At the tail of a robotic mower the owner opens this cover to take out the battery, and closed it must keep splashed water out and hold the pack in against a 20 N spring. It seats on a flat flange, from whose face all depths count: the mouth is 82 × 56 mm inside a raised rim of 87 × 61 mm, a foam ring 4.5 mm wide and 3 mm thick surrounds that rim and seals when squeezed to 2 mm, the pack ends 5.5 mm inside the face, and M4 threaded inserts lie 55 mm to each side of the middle. Four screw heads, 7.4 mm wide and 3.2 mm high, stand on the flange under the cover, 55 mm to each side of the middle and 24 mm above and below it. Upright ribs 142 mm apart limit its width, and the yearly need is 50,000.

Only two screws, 110 mm apart, must press a whole ring of foam, so the cover has to be stiff. It is moulded in PP with 30 % glass, as a tray of 128 × 74 × 7 mm with a 2.5 mm face and 1.5 mm sides. A continuous lip inside runs along the middle of the foam and stops 2 mm above the flange, which sets the squeeze while the tray's rim seats on the flange. How evenly it seals halfway between the screws is to be tested.

Two ribs, 72 mm long, reach 5.5 mm into the mouth and meet the end of the pack, so the spring's 20 N goes into the door. The heads of the cover's own two M4 screws sit in pockets on 13 mm bosses. The four heads on the flange, 3.2 mm high, stand in the tray's 4.5 mm hollow with 1.3 mm to spare. Two recesses of 30 × 18 mm and a lip 3 mm high give fingers a hold.

The part in CadQuery (millimetres):

```python
"""Battery door. z = 0 is its rim, on the flange of the box."""

import math
import cadquery as cq

WALL = 3.0  # large mouldings
THIN = 2.5  # covers and small mouldings
RIB = 1.8
DRAFT = 1.0
FINE_DRAFT = 0.6  # ribs, bores and sliding faces
BIG_SCREW = 3.9  # thread-forming screws of the housing
SMALL_SCREW = 2.9  # of boards and shield
CLEAR = {BIG_SCREW: 4.6, SMALL_SCREW: 3.5, 3: 3.4, 4: 4.5}
BAY = (82, 56, 86)  # inside width and height at the mouth, middle z
BAY_X = (-24, 100)  # outside of its floor, seat on the tub
DOOR = (128, 74, 7)  # width, height, depth
DOOR_SCREW_Y = 55
DOOR_GRIPS = (24, -15, 30, 18)  # y, z, width, height
BAY_SEAL = (4.5, 3, 1)  # closed-cell EPDM foam: width, thickness, squeeze
BATTERY = (115, 74, 48)


def tan(degrees):
    return math.tan(math.radians(degrees))


def at(places, shape):
    return cq.Workplane("XY").pushPoints(places).eachpoint(lambda loc: shape.val().moved(loc))


def turned(points):
    """An outline (r, z), turned about Z."""
    return cq.Workplane("XZ").polyline(points).close().revolve(360, (0, 0, 0), (0, 1, 0))


def rod(d, z0, z1):
    return turned([(0, z0), (d / 2, z0), (d / 2, z1), (0, z1)])


def post(d, root, tip, draft=DRAFT):
    """A round post or core pin of diameter d at its tip, which thickens toward its root."""
    return turned([(0, root), (d / 2 + abs(tip - root) * tan(draft), root), (d / 2, tip), (0, tip)])


def rib(length, y, root, tip, thick=RIB):
    """A straight rib along x, centred at y, drafted from its root."""
    less = abs(tip - root) * tan(FINE_DRAFT)
    return (
        cq.Workplane("XY", origin=(0, y, root))
        .rect(length, thick)
        .workplane(offset=tip - root)
        .rect(length - 2 * less, thick - 2 * less)
        .loft(ruled=True)
    )


def slab(length, width, radius, levels):
    """A rounded rectangle lofted through levels (z, inset)."""
    outlines = [
        cq.Sketch()
        .rect(length - 2 * inset, width - 2 * inset)
        .vertices()
        .fillet(radius - inset)
        .moved(cq.Location((0, 0, z)))
        for z, inset in levels
    ]
    return cq.Workplane("XY").placeSketch(*outlines).loft(ruled=True)


def pad(length, width, radius, z0, z1, draft=DRAFT):
    """A rounded block or pocket of that size at z0, which narrows by its draft toward z1."""
    return slab(length, width, radius, [(z0, 0), (z1, abs(z1 - z0) * tan(draft))])


BAY_DEEP = BAY_X[0] - BAY_X[1]
BATTERY_Z = BAY_DEEP + THIN + 4  # the pack's nose, counted from the back of the flange, which is WALL thick
DOOR_SCREWS = [(-DOOR_SCREW_Y, 0), (DOOR_SCREW_Y, 0)]

width, high, deep = DOOR
y, z, grip_w, grip_h = DOOR_GRIPS
grips = [(-y, z), (y, z)]
lip_w, lip_h, lip_z = BAY[0] + 2 * THIN + BAY_SEAL[0], BAY[1] + 2 * THIN + BAY_SEAL[0], BAY_SEAL[1] - BAY_SEAL[2]

door = slab(width, high, 8, [(0, 0), (deep - 1.5, 0.2), (deep, 1.7)])
door = door.cut(pad(width - 3, high - 3, 6.5, 0, deep - THIN))

# presses the seal
lip = pad(lip_w + THIN, lip_h + THIN, 10.5, deep - 1, lip_z).cut(
    pad(lip_w - THIN + 0.2, lip_h - THIN + 0.2, 8.1, lip_z, deep - 1)
)
door = door.union(lip)

# hold the pack in against its spring
for s in (0, 12):
    door = door.union(rib(72, s, deep - 1, BATTERY_Z + BATTERY[0] - WALL))

door = (
    door.union(at(DOOR_SCREWS, post(13, deep - 1, 0)))
    .cut(at(DOOR_SCREWS, post(8.8, deep, THIN)))
    .cut(at(DOOR_SCREWS, rod(CLEAR[4], 0, THIN)))
    .union(at(grips, pad(grip_w + 4, grip_h + 4, 5, deep - 1, deep - 3 - THIN)))
    .cut(at(grips, pad(grip_w, grip_h, 3, deep, deep - 3, 10)))
    .union(rib(100, 6 - high / 2, deep - 1, deep + 3, 2.2))  # finger lip
)

result = door
```
